- Thin axle under a servo's output shaft: supports it, turns the angle sensor and carries a free gear.
- Datum: top face of the bush it runs in; heights in mm, up.
- Bush: bore 1.45, from −3.15 to 0. It also takes any push on the output.
- Sensor rotor: from −7.45 to −4.35, bore 1.45 with a leaf spring 0.42 from the axis; must be turned without play and feel no thrust.
- Free gear: bore 1.45, underside at 1.14, up to 1,000 rpm.
- Output shaft: starts at 3.79; a 1.41 round socket 1.5 deep, then a D with its flat 0.46 from the axis.
- Another wheel passes 1.19 from the axis, between 0.24 and 0.74.
- Sensor zero must follow the output shaft's D.
- Side load at the bush: 45 N.
- Quantity: 100,000 a year.

Bending sets the material. At most, 45 N × 5.4 mm from mid-bush to the output shaft is 243 N mm, or 865 MPa in a 1.42 mm round. Soft steel or brass would bend, so it is 420 stainless hardened to 50 HRC, which yields at roughly 1,400 MPa.

The piece is a wire with one collar, so it is cold headed, then hardened and ground. The collar is 2.0 mm across, which leaves 0.19 mm to the passing wheel. It stands on the bush and is 1.1 mm high, so its top carries the free gear with 0.04 mm of play.

At 1.42 mm the spindle runs with 0.03 mm of play in the bush and presses into the 1.41 mm socket. Flats at both ends lie in one plane, 0.45 mm from the axis. The upper one keys into the output shaft and the lower one deflects the sensor's leaf by 0.03 mm. The sensor follows without play, while the spindle can still slide through it.

The model, in build123d:

```python
"""Spindle. Its collar stands on the bush, carries the free gear (gear 2 here), and takes the push on the output.

z = 0 is its lower end, 7.0 below the top face of the bush. The constants that end in _Z are heights from
the servo's bottom face, where the top of the bush is DECK_Z.
"""

from build123d import *

LOW_SEAM_Z = 7.3
CASE_FIT = 0.05  # clearance under the sensor
DECK_Z = 14.8
PAD_Z = 15.0
END_PLAY = 0.04  # at each thrust face
WHEEL_GAP = 0.4
LAST_GAP = 0.25
GEAR_1_W = 0.5
GEAR_2_W = 0.8
GEAR_3_W = 1.2
GEAR_1_Z = PAD_Z + END_PLAY
GEAR_2_Z = GEAR_1_Z + GEAR_1_W + WHEEL_GAP
GEAR_3_Z = GEAR_2_Z + GEAR_2_W + WHEEL_GAP
OUTPUT_Z = GEAR_3_Z + GEAR_3_W + LAST_GAP
SPINDLE_D, SPINDLE_Z, SPINDLE_POINT, SPINDLE_COLLAR_D = 1.42, 7.8, 0.25, 2.0
SPINDLE_FLAT_X = 0.45  # the flats at both ends lie in one plane
SPINDLE_GRIP, SPINDLE_KEY_L = 1.5, 1.4  # round and flatted, in the output shaft
SPINDLE_L = OUTPUT_Z + SPINDLE_GRIP + SPINDLE_KEY_L - SPINDLE_Z
POT_H = 3.5
POT_Z = LOW_SEAM_Z + CASE_FIT + POT_H
ON_BASE = (Align.CENTER, Align.CENTER, Align.MIN)


def level(z):
    return Plane.XY.offset(z)


with BuildPart() as spindle:
    Cylinder(SPINDLE_D / 2, SPINDLE_L, align=ON_BASE)
    chamfer(spindle.edges().filter_by(GeomType.CIRCLE), SPINDLE_POINT)
    with Locations(level(DECK_Z - SPINDLE_Z)):
        Cylinder(SPINDLE_COLLAR_D / 2, GEAR_2_Z - END_PLAY - DECK_Z, align=ON_BASE)
    for z, length in ((0, POT_Z - SPINDLE_Z), (SPINDLE_L - SPINDLE_KEY_L, SPINDLE_KEY_L)):
        with Locations((SPINDLE_FLAT_X, 0, z)):
            Box(SPINDLE_D, SPINDLE_D, length, align=(Align.MIN, Align.CENTER, Align.MIN), mode=Mode.SUBTRACT)

result = spindle.part
```
